This wall closes the rear of the insulated oven casing in a benchtop gas chromatograph and carries the fan motor; 1,500 a year. Points are x/z from the centre plane and the bench: it covers the casing's rear edges, out to x ±131 from z 130 up to a deck at z 363, and stands on the cabinet floor at z 17.2, where M3 screws come up at x ±45, 8 mm behind its rear face, and wires pass beneath the oven near x 100. Through it go a 6 mm shaft at 0/266, M6 heater legs at ±75/266, a sensor's clinch nut (8.7 mm hole) at 85/177 and two vents at ±45/183, lined by sleeves with a 48×28 bore and shut by flaps from behind; it also holds M4 press-in studs at -40/70 and, at 90°, 210° and 330° on a 36 mm radius round the shaft, for a 0.62 kg motor, 62 mm long, spaced 10 mm off.

The motor overhangs, but it is light. Its 6.1 N acts 10 + 31 = 41 mm behind the wall, and the studs span 54 mm in height, so the top one is pulled with 6.1 × 41 / 54 = 4.6 N. A 1 mm sheet of DC01 steel carries that. It is punched, bent once, welded to the casing and zinc plated afterwards, so that the plating covers the seams as well.

The upper part is 262 mm wide, to cover the casing's edges, and stops 1.5 mm below the deck. Below z 130 it narrows to a 124 mm leg, which leaves almost 70 mm on each side for wires. The leg ends in a 16 mm foot, turned rearward, with two M3 threads in drawn collars.

The vent openings match the sleeves' bore. The sleeves' ends therefore rest against the wall, and the flaps close on flat sheet. The shaft has a 9 mm hole, 1.5 mm clear all round.

CAD program (FreeCAD, mm):

```python
"""Motor wall."""

from math import cos, radians, sin

import FreeCAD as App
import Part
from FreeCAD import Vector

X, Y, Z = Vector(1, 0, 0), Vector(0, 1, 0), Vector(0, 0, 1)
SIDES = (1, -1)
BOTTOM = 16
T = 1
T_FRAME = 1.2
BOARD = 25
FLOOR = BOTTOM + T_FRAME
COLLAR = {2: 0.8, 2.5: 1, 3: 1.1, 4: 1.2}  # height of tapped collars
DECK = 364
LINER_X, LINER_Y, LINER_Z = 105, (51, 204), 159  # outside
CASE_X, CASE_Y, CASE_Z = LINER_X + BOARD, (LINER_Y[0] - BOARD, LINER_Y[1] + BOARD), LINER_Z - BOARD  # inside
MOTOR_WALL = CASE_Y[1] + T
OVEN_FEET = [(s * 123, y) for s in SIDES for y in (90, 205)] + [(s * 45, MOTOR_WALL + 8) for s in SIDES]
FAN_Z = 266
HEATER_R = 75
SENSOR = (85, 177)
HEATER_LEGS = [(s * HEATER_R, FAN_Z) for s in SIDES]
MOTOR_STUDS = [(36 * cos(radians(a)), FAN_Z + 36 * sin(radians(a))) for a in (90, 210, 330)]
VENT_X, VENT_Z, VENT, ROUTED = 45, 183, (50, 30), 3.5
OVEN_STUD = -40, 70  # earths the oven


def on_y(y, points):
    return [Vector(x, y, z) for x, z in points]


def on_z(z, points):
    return [Vector(x, y, z) for x, y in points]


def rods(d, way, length, points):
    return [Part.makeCylinder(d / 2, length, p, way) for p in points]


def collars(shape, size, way, points, t=T):
    """Tapped collars, drawn out of the sheet along way from points on its far face."""
    shape = shape.fuse(rods(size + t, way, t + COLLAR[size], points))
    return shape.cut(rods(size, way, t + COLLAR[size], points))


def flange(corner, width, leg, t=T):
    """A right-angle bend of radius t and its leg. corner: the middle of the outer edge, as if it were sharp."""
    def point(y, z):
        return corner + Vector(-width / 2, y, z)

    def bend(radius):
        middle = 2 * t - radius * sin(radians(45))
        return Part.Arc(point(2 * t - radius, 2 * t), point(middle, middle), point(2 * t, 2 * t - radius)).toShape()

    section = Part.Wire([
        bend(2 * t),
        Part.makeLine(point(2 * t, 0), point(leg, 0)),
        Part.makeLine(point(leg, 0), point(leg, t)),
        Part.makeLine(point(leg, t), point(2 * t, t)),
        bend(t),
        Part.makeLine(point(t, 2 * t), point(0, 2 * t)),
    ])
    return Part.Face(section).extrude(X * width)


def vent(x, y, z, wide, high, depth):
    box = Part.makeBox(wide, depth, high, Vector(x - wide / 2, y, z - high / 2))
    return box.makeFillet(ROUTED, [e for e in box.Edges if abs(e.Length - depth) < 1e-6])


def oven_passages(y, depth, more=-2 * T):
    """What passes through the oven's back: fan shaft, heater legs, intake vent (1) and exhaust vent (-1)."""
    passages = rods(9, Y, depth, on_y(y, [(0, FAN_Z)]))
    passages += rods(6.5, Y, depth, on_y(y, HEATER_LEGS))
    passages += [vent(s * VENT_X, y, VENT_Z, VENT[0] + more, VENT[1] + more, depth) for s in SIDES]
    return passages


edge, low, high = CASE_X + T, CASE_Z - 4, DECK - 2.5
corners = on_y(CASE_Y[1], [(-62, FLOOR + 2), (62, FLOOR + 2), (62, low), (edge, low),
                           (edge, high), (-edge, high), (-edge, low), (-62, low)])
part = Part.Face(Part.makePolygon(corners + corners[:1])).extrude(Y * T)
part = part.fuse(flange(Vector(0, CASE_Y[1], FLOOR), 120, 16))
part = collars(part, 3, Z, on_z(FLOOR, OVEN_FEET[4:]))

holes = oven_passages(CASE_Y[1], T)
holes += rods(8.7, Y, T, on_y(CASE_Y[1], [SENSOR]))
holes += rods(4, Y, T, on_y(CASE_Y[1], MOTOR_STUDS + [OVEN_STUD]))

result = part.cut(holes).removeSplitter()
Part.show(result)
```
